- The one knob that sets speed, time and temperature on a laboratory centrifuge. The user turns it and pushes it to confirm.
- Fits a rotary encoder's 6 mm shaft with a flat 1.5 mm from the axis, running 13 mm back from the shaft's end.
- Measured from that end: the panel's face is 13.3 mm below. The display's picture starts 21 mm from the axis.
- Turning takes 15 N mm past each detent. A push takes 3 N over 0.5 mm.
- It is fitted by hand from the front, without tools, and must not rattle.
- Used with gloves, wiped clean; 600 a year.

Fingers need a good diameter here more than force: at the rim, 15 N mm is only about 15 / 13.5 = 1.1 N. I make the knob 27 mm across at the foot and 14 mm high, which keeps it 7.5 mm away from the picture. It is injection-moulded in ABS.

A solid knob of this size would sink as it cools. It is therefore a cup with walls of 2.2 to 2.5 mm round a separate hub.

The hub's D-shaped bore is 5.94 mm for the 6 mm shaft. A 1.8 mm slit splits the hub, so it springs open by those 0.06 mm and grips, with no screw. Two small ribs on the bore's flat are crushed on fitting and take up the play in turning.

The shaft's end meets the bore's floor, so a push goes straight into the encoder. The rim then stands 1.8 mm off the panel, and 1.3 mm when pushed, so it never rubs.

The part in CadQuery (millimetres):

```python
"""Knob, with its rim at Z = 0 and its top up; the shaft's end, from which the brief measures, is at Z = 11.5."""

import math

import cadquery as cq


def d_section(d, flat):
    """The flatted 6 mm shaft of a rotary encoder."""
    return cq.Sketch().circle(d / 2).push([(flat + d / 2, 0)]).rect(d, d, mode="s").reset()


part = (
    cq.Workplane("XZ")
    .polyline([(0, 1), (5, 1), (5.2, 11.5), (10, 11.5), (11.3, 0), (13.5, 0), (13.5, 1), (12, 14), (0, 14)])
    .close()
    .revolve(360, (0, 0, 0), (0, 1, 0))
    .faces(">Z")
    .edges()
    .fillet(2)
)

# the bore is straight at its end and widens by 0.6 degrees towards the mouth
d = 5.94
widening = 8.5 * math.tan(math.radians(0.6))
shaft = d_section(d, d / 4)
mouth = d_section(d + 2 * widening, d / 4 + widening)
part = part.cut(cq.Workplane("XY", origin=(0, 0, 8.5)).placeSketch(shaft).extrude(3))
part = part.cut(
    cq.Workplane("XY").placeSketch(mouth, shaft.moved(cq.Location(cq.Vector(0, 0, 8.5)))).loft()
)

# the hub is slit, so that it springs onto the shaft
top = 0.9 - 11.5 * math.tan(math.radians(1))
slit = (
    cq.Workplane("XZ")
    .polyline([(-0.9, 0), (0.9, 0), (top, 11.5), (-top, 11.5)])
    .close()
    .extrude(6, both=True)
)
part = part.cut(slit)

# crush ribs on the flat
ribs = (
    cq.Workplane("XY", origin=(1.8, 0, 3))
    .rarray(1, 2.6, 1, 2)
    .eachpoint(lambda loc: cq.Solid.makeCone(0.42, 0.52, 8.5).moved(loc))
)
part = part.union(ribs)

result = part
```
